The spindle of a shaking incubator passes through the chamber floor in this housing, which must also keep spills out of the drive. Heights are in mm from the top of the drive plate.
- Drive plate: 6.35 thick, with a 56.5 hole and four 5.5 holes on a 68 circle.
- Bearings: two of 25 × 47 × 12, with lower faces at −12 and 13. A spacer 13 long stands between their inner rings.
- Shaft seal: 30 × 47 × 7, from 30 to 37.
- Floor: an 82 hole and a level seat at 25. An O-ring of 80 bore and 5 cord is to be squeezed to 4 on it.
- Spill level: 30.
- Rotating parts: a shaft collar above 38.5; below, a flywheel at −21 with a 32 boss up to −12.
- Load at 400 rpm: 545 N on the upper bearing and 480 N opposite on the lower, turning with the shaft.
- Chamber: 65 °C, detergent, ethanol.
- Yearly need: 600.

Bearings and shaft seal all measure 47 mm outside, so one straight bore takes them. Turned in one chucking, it keeps them in line. I use anodised 6061, which cuts quickly and withstands the cleaning liquids.

The load turns with the shaft, and a loose outer ring would creep. The bore is therefore 46.98 mm for a press fit. Warmed by 45 °C, aluminium outgrows the bearing by about 0.03 mm, so the rings also need retaining compound. A lip at the bottom and a circlip groove at 25 mm locate the bearings, with the spacer between them. The lip's 40 mm hole clears the flywheel's boss by 4 mm.

An 80 mm body stands on the plate and centres the O-ring. The 100 mm flange starts at 29 mm, which sets the 4 mm gap over the seat. The top is at 37 mm, 7 mm above the spill and 1.5 mm below the collar.

Four M5 threads hold it from below.

CAD program (OpenSCAD, mm):

```openscad
// Bearing housing.

$fn = 192;

FLOOR_T = 25;
SCREW_D = 5;
CORE_HOLE = 4.2;
TAPS = 13;  // depth of blind threads
FIT = 0.01;
MAIN_BEARING = [25, 47, 12];
MAIN_SEAT = MAIN_BEARING[1] / 2 - FIT;
BEARING_ZS = [-12, 13];
BARREL_D = 80;
SPIGOT_D = 56;
BARREL_PCD = 68;
BARREL_FLANGE = 100;
CORD_GAP = 4;
FLANGE_H = FLOOR_T + CORD_GAP;
// Half section as [radius, z, chamfer]
BARREL_OUT = [
    [SPIGOT_D / 2, -16, 1],
    [SPIGOT_D / 2, 0],
    [BARREL_D / 2, 0, 0.5],
    [BARREL_D / 2, FLANGE_H],
    [BARREL_FLANGE / 2, FLANGE_H, 0.5],
    [BARREL_FLANGE / 2, 35, 1],
    [30, 35],
    [30, 37, 0.5]
];
BARREL_IN = [
    [MAIN_SEAT, 37, 0.5],
    [MAIN_SEAT, BEARING_ZS[0]],
    [20, BEARING_ZS[0]],
    [20, -16]
];
BARREL_GROOVE = [49.5, BEARING_ZS[1] + MAIN_BEARING[2], 1.85];  // diameter, from, width: circlip to DIN 472
eps = 0.01;

function xy(p) = [p[0], p[1]];

// The point at distance d from p on the way to q.
function toward(p, q, d) = xy(p) + d * (xy(q) - xy(p)) / norm(xy(q) - xy(p));

// The closed half section of a turned piece.
function outline(ring) = let (n = len(ring)) [
    for (i = [0 : n - 1])
        let (p = ring[i], before = ring[(i + n - 1) % n], after = ring[(i + 1) % n])
        each len(p) > 2
            ? [toward(p, before, p[2]), toward(p, after, p[2])]
            : [p]
];

module turned(ring) {
    rotate_extrude() polygon(outline(ring));
}

// A blind thread under the origin, with its deeper core hole.
module tapped(d, core_d, depth) {
    core = core_d / 2;
    end = -depth - d / 2;
    turned([
        [0, end - 0.6 * core],
        [0.01, end - 0.6 * core],
        [core, end],
        [core, -depth],
        [d / 2, -depth],
        [d / 2, eps],
        [0, eps]
    ]);
}

module barrel() {
    difference() {
        turned(concat(BARREL_OUT, BARREL_IN));

        translate([0, 0, BARREL_GROOVE[1]])
            cylinder(d = BARREL_GROOVE[0], h = BARREL_GROOVE[2]);

        for (a = [45 : 90 : 315])
            rotate(a)
                translate([BARREL_PCD / 2, 0, 0])
                    rotate([180, 0, 0])
                        tapped(SCREW_D, CORE_HOLE, TAPS);
    }
}

barrel();
```
